When a robotic mower is dropped in its carton or carried about, this piece keeps the battery up in its bay. The pack weighs 0.52 kg, its flat underside is 100 × 42 mm, and together with the squeezed foam above it pushes down with up to 120 N. From the pack's middle, two 4.2 mm screws go up into bosses at ±58.5 mm, level with the underside; the bay is 132 × 46 mm there and 7.7 mm deep to its hatch, screw heads included. Owners take it off to change the pack; 30,000 a year.

A flat strip across the pack does the job with two screws and no bends. It measures 128 × 18 mm and fits the 132 mm bay with 2 mm to spare at each end.

The pack is stiffer than the strip, so it bears near its own ends, 8.5 mm inside the screws. Each end carries 60 N: 60 × 8.5 / (18 × 1.5² / 6) = 76 MPa, well under the yield of stainless 304; the carton drop itself is still to be tested. With heads 3.5 mm high the stack takes 5 mm of the 7.7 mm depth.

Stainless needs no coating in a bay that may get damp. The strip is pierced and blanked in one stroke. Tumbling and 3 mm corners take off the edges that could cut the pack's sleeve or the owner's fingers. Its 4.6 mm holes give the screws some play.

The model, in CadQuery:

```python
"""Battery strap."""

import cadquery as cq

STRAP, STRAP_HOLES = (128, 18, 1.5), 117
CLEAR = 4.6

result = (
    cq.Workplane("XY")
    .box(*STRAP, centered=(True, True, False))
    .edges("|Z")
    .fillet(3)
    .faces(">Z")
    .workplane(origin=(0, 0, STRAP[2]))
    .rarray(STRAP_HOLES, 1, 2, 1)
    .hole(CLEAR)
)
```
